- Holds the sample under a bench pH meter's electrode, and is lifted and poured out by hand.
- Low form, 250 ml: body 70 mm across, 95 mm high.
- Electrode: 12 mm shaft; the user slides the beaker until it stands on the axis. Lowered fully with the stand's lower arm upright, the tip is 7.9 mm above the bench and the junction 26.4 mm; 100 ml must cover the junction.
- A second 12 mm probe may stand 19 mm beside the first.
- The user must see the tip, and judge the sample's volume to the nearest 50 ml.
- Samples are watery, from -5 to 100 °C, and may be poured in hot. Nothing may leach into them.
- It stands loose on the bench and is washed after each sample.
- 3,000 a year, one with each meter.

Hot samples go into a cold vessel that must stay clear and clean, so I chose borosilicate glass. It expands by about 3.3 millionths per kelvin against 9 for soda-lime, so a jump of 80 K strains it about a third as much. The body is blown in a turning mould; the spout is then tooled hot and the glass annealed.

The wall is 1.8 mm. The heel has a radius of 9 mm outside and 7.2 mm inside, which keeps that thickness round the corner. The flat floor inside is 26 mm in radius, and the second probe reaches out to 19 + 6 = 25 mm, so it clears the curve.

With a 66.4 mm bore, 100 ml stands 31.4 mm above the bench, 5 mm over the junction. 250 ml stands at about 75 mm, 20 mm below the rim.

The rim flares to 77.6 mm. The spout leans out by 40 degrees and ends about 5 mm beyond the rim, so the stream leaves clear of the wall. Fired-on lines mark 50, 100, 150 and 200 ml.

The part in CadQuery (millimetres):

```python
"""Beaker."""

from math import pi, radians, tan
import cadquery as cq

BEAKER_D, BEAKER_H, BEAKER_WALL, BEAKER_HEEL, FLARE, FLARE_H = 70, 95, 1.8, 9, 3.8, 6
BEAKER_OUTER = [(0, 0), (BEAKER_D / 2, 0, BEAKER_HEEL), (BEAKER_D / 2, BEAKER_H - FLARE_H, 7), (BEAKER_D / 2 + FLARE, BEAKER_H)]
BEAKER_R = BEAKER_D / 2 - BEAKER_WALL
BEAKER_INNER = [(0, BEAKER_WALL), (BEAKER_R, BEAKER_WALL, BEAKER_HEEL - BEAKER_WALL), (BEAKER_R, 89.5, 9), (36.7, BEAKER_H)]
SPOUT_R = 7
SPOUT_Z = 60
SPOUT_LEAN = 40
SPOUT_DROOP = 40
MARKS, MARK_FROM, MARK_ARC, MARK_W, MARK_DEPTH = (50, 100, 150, 200), 80, 32, 0.8, 0.15


def rounded(corners):
    """A face through corners (x, y) or (x, y, radius)."""
    points = [corner[:2] for corner in corners]
    face = cq.Sketch().polygon([*points, points[0]])
    for x, y, radius in (corner for corner in corners if len(corner) == 3):
        face = face.reset().vertices(cq.NearestToPointSelector((x, y, 0))).fillet(radius)
    return face.reset()


def turned(corners):
    """A profile revolved about z."""
    return cq.Workplane("XZ").placeSketch(rounded(corners)).revolve(360, (0, 0, 0), (0, 1, 0))


def spout(radius):
    return (
        cq.Workplane("XY", origin=(BEAKER_D / 8, 0, SPOUT_Z))
        .transformed(rotate=(0, SPOUT_LEAN, 0))
        .circle(radius)
        .extrude(BEAKER_D)
    )


heel = (1 - pi / 4) * (BEAKER_HEEL - BEAKER_WALL) ** 2 * 2 * pi * BEAKER_R
levels = [BEAKER_WALL + (1000 * ml + heel) / (pi * BEAKER_R ** 2) for ml in MARKS]

# the rim, falling toward the spout's tip
rim = BEAKER_D / 2 + FLARE
above_rim = (
    cq.Workplane("XZ")
    .polyline([(0, BEAKER_H), (rim, BEAKER_H), (2 * rim, BEAKER_H - rim * tan(radians(SPOUT_DROOP))), (2 * rim, 2 * BEAKER_H), (0, 2 * BEAKER_H)])
    .close()
    .extrude(2 * SPOUT_R, both=True)
)

# the scale is fired on, and drawn as shallow grooves
marks = (
    cq.Workplane("XZ")
    .pushPoints([(BEAKER_D / 2, z) for z in levels])
    .rect(2 * MARK_DEPTH, MARK_W)
    .revolve(MARK_ARC, (0, 0, 0), (0, 1, 0))
    .rotate((0, 0, 0), (0, 0, 1), MARK_FROM)
)
upright = (
    cq.Workplane("XY", origin=(BEAKER_D / 2, 0, levels[0] - MARK_W / 2))
    .box(2 * MARK_DEPTH + 0.05, MARK_W, levels[-1] - levels[0] + MARK_W, centered=(True, True, False))
    .rotate((0, 0, 0), (0, 0, 1), MARK_FROM)
)

beaker = (
    turned([*BEAKER_OUTER, (0, BEAKER_H)])
    .union(spout(SPOUT_R))
    .cut(turned([*BEAKER_INNER, (0, BEAKER_H)]))
    .cut(spout(SPOUT_R - BEAKER_WALL))
    .cut(above_rim)
    .cut(marks)
    .cut(upright)
)

result = beaker
```
